A full coffee pot is lifted and poured by one handle. Dimensions are from the pot's axis and the table. The handle joins the pot at 176 mm height, through a 0.5 mm wall whose inner face is at 50.6 mm radius. That wall can't carry a moment, but a 2 mm plate curved against its inside can; both will be slotted to suit and laser-welded to the handle. The ribs outside reach 52 mm radius. The lift is 60 N along the pot's axis, without lasting bend. Four fingers need a grip 85 mm high, and nothing may reach beyond 105 mm from the axis. It is washed daily and handled wet. The pot is made 20,000 times a year.

An open handle needs only one joint. It is bent once from 12 x 5 mm stainless 304 bar with round edges, which suit a bare hand, and then polished.

The bar runs out level to 75 mm and drops 100 mm, leaning out 10 degrees. This leaves 97 mm of height under the level part, and finger room that grows from about 22 to 38 mm. The far face stays within about 95 mm of the axis. The bend's centreline radius is 13 mm, so its inside is twice the bar's thickness.

At the root, 60 N x 50.6 mm = 3.0 N m gives 73 MPa in the bar. A milled tenon of 11 x 4 mm, 2 mm long, fills the plate's slot and sees 122 MPa, about 60% of the yield. Its 0.5 mm shoulder bears on the plate and sets the handle's depth and tilt. The free end's edges are rounded by 0.5 mm.

CAD program (OpenSCAD, mm):

```openscad
// Handle.

$fn = 96;

BODY_R = 52;
RIBS = 84;
RIB_R = 2;
GROOVE_R = 0.5;
WALL = 0.5;  // the pot's wall, which the handle passes through
HANDLE_Z = 176;
HANDLE_KNEE = 75;
HANDLE_BEND_R = 13;
HANDLE_SPLAY = 10;
HANDLE_DROP = 100;
HANDLE_W = 12;
HANDLE_T = 5;
TENON_STEP = 0.5;
BACKING_T = 2;
EDGE_ROUND = 0.5;
HALF_RIB = 180 / RIBS;
RIB_CENTRE = BODY_R - RIB_R;
GROOVE_CENTRE = RIB_CENTRE * cos(HALF_RIB) + sqrt(pow(RIB_R + GROOVE_R, 2) - pow(RIB_CENTRE * sin(HALF_RIB), 2));
BACKING_R = GROOVE_CENTRE - GROOVE_R - WALL;
eps = 0.01;

tip = [-HANDLE_KNEE - HANDLE_DROP * tan(HANDLE_SPLAY), 0, HANDLE_Z - HANDLE_DROP];
bend = 90 - HANDLE_SPLAY;
setback = HANDLE_BEND_R * tan(bend / 2);  // knee to either end of the bend
bend_x = -HANDLE_KNEE + setback;
leg = HANDLE_DROP / cos(HANDLE_SPLAY) - setback;

module slot(length, width) {
    hull()
        for (side = [-1, 1])
            translate([side * (length - width) / 2, 0])
                circle(d = width);
}

// A slot-shaped bar along +x, from x to x + length
module bar(x, length, w, t) {
    translate([x, 0, HANDLE_Z])
        rotate([90, 0, 90])
            linear_extrude(length)
                slot(w, t);
}

// Half section of a round post, with its bottom edge rounded
module post_section(r, h) {
    polygon(concat(
        [[0, 0]],
        [for (a = [0 : 7.5 : 90])
            [r - EDGE_ROUND + EDGE_ROUND * sin(a), EDGE_ROUND - EDGE_ROUND * cos(a)]],
        [[r, h], [0, h]]
    ));
}

module handle() {
    bar(bend_x - eps, -BACKING_R - bend_x + eps, HANDLE_W, HANDLE_T);

    translate([bend_x, 0, HANDLE_Z - HANDLE_BEND_R])
        rotate([90, -90, 0])
            rotate_extrude(angle = bend)
                translate([HANDLE_BEND_R, 0])
                    rotate(90)
                        slot(HANDLE_W, HANDLE_T);

    translate(tip)
        rotate([0, HANDLE_SPLAY, 0])
            hull()
                for (side = [-1, 1])
                    translate([0, side * (HANDLE_W - HANDLE_T) / 2, 0])
                        rotate_extrude()
                            post_section(HANDLE_T / 2, leg + eps);
}

module tenon() {
    bar(-BACKING_R - eps, BACKING_T + eps, HANDLE_W - 2 * TENON_STEP, HANDLE_T - 2 * TENON_STEP);
}

union() {
    handle();
    tenon();
}
```
